At the end of a small arm a gearmotor turns a screwdriver in its holder, and this hub joins the two. Counted from the gearbox's face, the housing's nose ends at 6 mm and the 8 mm shaft, with a flat 0.5 deep along its last 18 mm, ends at 22; the holder has a flat foot with a 12.2 mm centring hole and four M3 threads on a 24 mm circle, and should sit no farther out than 30. The hub passes up to 0.85 N m, carries about 0.5 N m of bending when the tool lies level, and must come off with a hex key. Two are made a year.

Short is good here, as every millimetre moves the tool away from the gearbox's bearings. The hub starts at 11, which leaves 5 mm to the nose, and its flange ends at 24. The shaft reaches 11 mm into it.

It is turned from 6061: a 16 mm barrel, a 32 mm flange 3 thick, and a 12 mm pilot that enters the holder. The bore is reamed in the same chucking, so the tool runs true.

Two M3 screws sit opposite each other in the barrel, one on the flat and one on the round side. At the flat, 3.5 mm from the axis, 0.85 N m amounts to 243 N. The 4 mm wall gives them eight turns of thread. They stand 4 mm from the hub's end, where a key reaches them between nose and flange.

The holder's four screws go through the flange from behind; their heads clear the barrel by 1.2 mm. The hub is anodised blue.

The part in OpenSCAD (millimetres):

```openscad
// Tool hub; z = 0 is the barrel's free end, 11 from the gearbox's face, and z points toward the holder.

$fn = 96;
eps = 0.01;

CLEAR_3 = 3.4;  // clearance hole
LEAD_IN = 0.5;
PLANET_SHAFT = 8;
TOOL_HUB_D = 16;
TOOL_HUB_L = 13;
TOOL_FLANGE = 32;
TOOL_FLANGE_T = 3;
TOOL_PILOT = [12, 2];
TOOL_HUB_SCREW = 4;
TOOL_BOLTS = 24;

// A bore up from z = 0, open at both ends, with a lead-in at the bottom.
module seat(d, depth) {
    translate([0, 0, -eps])
        cylinder(d = d, h = depth + 2 * eps);
    translate([0, 0, -eps])
        cylinder(r1 = d / 2 + LEAD_IN + eps, r2 = d / 2, h = LEAD_IN + eps);
}

// Revolves corners [diameter, z] about z.
module turned(outline) {
    rotate_extrude()
        polygon([for (p = outline) [p[0] / 2, p[1]]]);
}

TOOL_HUB_OUTLINE = [
    [TOOL_HUB_D - 1, 0],
    [TOOL_HUB_D, LEAD_IN],
    [TOOL_HUB_D, TOOL_HUB_L - TOOL_FLANGE_T],
    [TOOL_FLANGE, TOOL_HUB_L - TOOL_FLANGE_T],
    [TOOL_FLANGE, TOOL_HUB_L],
    [TOOL_PILOT[0], TOOL_HUB_L],
    [TOOL_PILOT[0], TOOL_HUB_L + TOOL_PILOT[1] - LEAD_IN],
    [TOOL_PILOT[0] - 1, TOOL_HUB_L + TOOL_PILOT[1]]
];

difference() {
    turned(concat([[0, 0]], TOOL_HUB_OUTLINE, [[0, TOOL_HUB_L + TOOL_PILOT[1]]]));

    seat(PLANET_SHAFT, TOOL_HUB_L + TOOL_PILOT[1]);

    for (a = [45, 135, 225, 315])
        rotate([0, 0, a])
            translate([TOOL_BOLTS / 2, 0, TOOL_HUB_L - TOOL_FLANGE_T - eps])
                cylinder(d = CLEAR_3, h = TOOL_FLANGE_T + 2 * eps);

    translate([0, -TOOL_HUB_D, TOOL_HUB_SCREW])
        rotate([-90, 0, 0])
            cylinder(d = 3, h = 2 * TOOL_HUB_D);
}
```
